A crawler's camera head rides on an arm of two flat bars, 20 mm wide and 22 mm apart, that reach 200 mm from a 12 mm shaft. This part joins bars and shaft, and ends the arm's travel. The shaft drives it with up to 16 N m. The arm swings from horizontal to 60° up. A fixed 8 mm pin stands parallel to the shaft, 20 mm from its centre and 140° round from straight ahead, measured upward; it must stop the arm at both ends. When the head hits a pipe's roof at full height, about 35 N m drives the arm against its upper stop. The housing's floor lies 20 mm below the shaft's centre, and has a 5 mm hole, 17 mm deep, straight below the shaft and midway between the bars. It works in dirty water, and 20 are made a year.

One milled piece of 6061-T6 does both jobs, so the stops act on the arm itself and spare the gearing. It is 22 mm thick, filling the gap between the bars, and reaches 60 mm along them. Each bar is screwed on at 22 and 50 mm from the shaft, far enough apart to keep the pair from racking.

The stop is a notch with a horn at each end, and the pin stays inside it through the whole swing. The notch's ends are rounded to the pin's inner half with 0.05 mm of play, and run straight out from there. At 35 N m the pin pushes with 35/0.02 = 1.75 kN, which over the rounded 4 x 22 mm is only 20 MPa.

The horns reach out to 24 mm. With the arm at 60° the rear one comes down to 19 mm below the shaft, just clear of the floor.

A 4 mm cross pin takes the drive. Its hole is reamed in a jig, and with the arm level the 22 mm long pin can be driven out for service, down into the hole in the floor.

CAD program (build123d, mm):

```python
"""Arm hub. The stop pin runs in the notch between its two horns."""

import math
from build123d import *

PRESS = 0.02  # the hole for a dowel pin is this much under it
LEAD = 0.5  # lead-in chamfer
ARM_RANGE = (0, 60)
BAR_GAP = 22
ARM_HUB_R = 12
ARM_HUB_L = 60
ARM_SCREWS = (22, 50)
STOP_PIN = 8
STOP_R = 20
STOP_ANGLE = 140
STOP_PLAY = 0.05
HORN_R = 24
HORN = 32
CROSS_PIN = 4
LIFT_SHAFT_D = 12
DOWN = (Align.CENTER, Align.CENTER, Align.MAX)


def facing(origin, way, x_dir=None):
    """A place at origin whose z points along way."""
    return Location(Plane(origin, x_dir=x_dir, z_dir=way))


def drilled(d, deep):
    """A hole that goes down from each current location."""
    Cylinder(d / 2, deep, align=DOWN, mode=Mode.SUBTRACT)


def bored(d, deep, lead=LEAD):
    """A seat with a lead-in."""
    drilled(d, deep)
    Cone(d / 2, d / 2 + lead, lead, align=DOWN, mode=Mode.SUBTRACT)


def polar(r, angle):
    return r * math.cos(math.radians(angle)), r * math.sin(math.radians(angle))


raised, lowered = (STOP_ANGLE - angle for angle in ARM_RANGE[::-1])
back = lowered + HORN + math.degrees(math.acos(ARM_HUB_R / HORN_R))
with BuildPart() as hub:
    with BuildSketch(mode=Mode.PRIVATE) as notch:
        with BuildLine():
            Polyline(polar(STOP_R, raised), polar(2 * STOP_R, raised), polar(2 * STOP_R, lowered), polar(STOP_R, lowered))
            RadiusArc(polar(STOP_R, lowered), polar(STOP_R, raised), STOP_R)
        make_face()
        offset(amount=STOP_PIN / 2 + STOP_PLAY)
    with BuildSketch() as outline:
        with BuildLine():
            Polyline(polar(HORN_R, lowered + HORN), polar(ARM_HUB_R, back), (ARM_HUB_L - ARM_HUB_R, 0), (ARM_HUB_L - ARM_HUB_R, ARM_HUB_R), polar(HORN_R, raised - HORN))
            RadiusArc(polar(HORN_R, raised - HORN), polar(HORN_R, lowered + HORN), -HORN_R)
        make_face()
        fillet(outline.vertices().sort_by_distance(polar(HORN_R, raised - HORN))[0], ARM_HUB_R)
        with Locations(((ARM_HUB_L - ARM_HUB_R) / 2, 0)):
            SlotOverall(ARM_HUB_L + ARM_HUB_R, 2 * ARM_HUB_R)
        add(notch.sketch, mode=Mode.SUBTRACT)
    extrude(amount=BAR_GAP / 2, both=True)
    with Locations(facing((0, 0, BAR_GAP / 2), (0, 0, 1)), facing((0, 0, -BAR_GAP / 2), (0, 0, -1))):
        bored(LIFT_SHAFT_D, BAR_GAP, 0.3)
    with Locations(*[(x, 0, BAR_GAP / 2) for x in ARM_SCREWS]):
        drilled(4, BAR_GAP)
    with Locations(facing((0, STOP_R, 0), (0, 1, 0))):
        drilled(CROSS_PIN - PRESS, 2 * STOP_R)

result = hub.part
```
